Cameras hang from two 12 mm rods under a drone's battery box. Each rod is held at two places, 149 mm apart, by the part wanted here.

Interfaces, from the rod's axis:
- The rod sits in a rubber bush, 15 mm outside and 14 mm long, which is pressed into this part.
- The box's floor is 2 mm thick, with its underside 13 mm above the axis. It can be drilled.
- The floor's edge runs 6 mm outboard of the axis.
- Packs slide over the floor's inner area, but there is room for low screw heads above this part.

Loads:
- The payload is 6 kg. In a 3 g landing, with the load near one pair of supports, each sees about 90 N downward.

It works outdoors, and 400 are needed a year.

Everything here except the threads and a lead-in is one constant profile, so it is milled as a profile from 6061-T6 and then tapped from the top.

A ring of 21 mm outside and 15 mm inside holds the bush. Its 3 mm wall, 14 mm long like the bush, bends under 90 N to about 12 MPa, so strength isn't the limit. A small chamfer at one end leads the bush in.

The neck is 10 mm wide, which keeps it 1 mm inside the floor's edge. Its 4.2 mm fillets suit the cutter and soften the step into the ring.

Two M3 threads, 7 mm apart along the rod, stop the hanger from turning on the floor. There are 5.5 mm of metal above the bore. M3 x 6 screws through the 2 mm floor use 4 mm of it and stay clear of the rubber.

CAD program (build123d, mm):

```python
"""Rod hanger."""

from functools import cache
from build123d import *

LEAD_IN = 0.4
BAY_T = 2
BAY_FLOOR = 297
ROD_Z = BAY_FLOOR - 15
HANGER_D = 21
HANGER_L = 14
HANGER_SCREW = 3.5
LINER_D = 15
Y = Vector(0, 1, 0)
Z = Vector(0, 0, 1)
CUT = Mode.SUBTRACT


def at(point, way=Z):
    """A place whose z points along way."""
    return Location(Plane(origin=point, z_dir=way))


def bosses(d, length, points, way=Z, mode=Mode.ADD):
    with Locations(*[at(p, way) for p in points]):
        Cylinder(d / 2, length, align=(Align.CENTER, Align.CENTER, Align.MIN), mode=mode)


def holes(d, depth, points, way=-Z):
    bosses(d, depth, points, way, CUT)


def lead_in(d, point, way=-Z):
    """A chamfer at the mouth of a bore."""
    with Locations(at(point, way)):
        Cone(d / 2 + LEAD_IN, d / 2 - LEAD_IN, 2 * LEAD_IN, align=(Align.CENTER, Align.CENTER, Align.MIN), mode=CUT)


HANGER_H = BAY_FLOOR - BAY_T - ROD_Z


@cache
def make_rod_hanger():
    with BuildPart() as p:
        with BuildSketch(Plane.XZ) as s:
            Circle(HANGER_D / 2)
            Rectangle(10, HANGER_H, align=(Align.CENTER, Align.MIN))
            fillet([v for v in s.vertices() if 0 < v.Y < HANGER_H - 1], 4.2)
            Circle(LINER_D / 2, mode=CUT)
        extrude(amount=HANGER_L / 2, both=True)
        lead_in(LINER_D, (0, HANGER_L / 2, 0), -Y)
        holes(3, HANGER_H, [(0, y, HANGER_H) for y in (-HANGER_SCREW, HANGER_SCREW)])
    return p.part


result = make_rod_hanger()
```
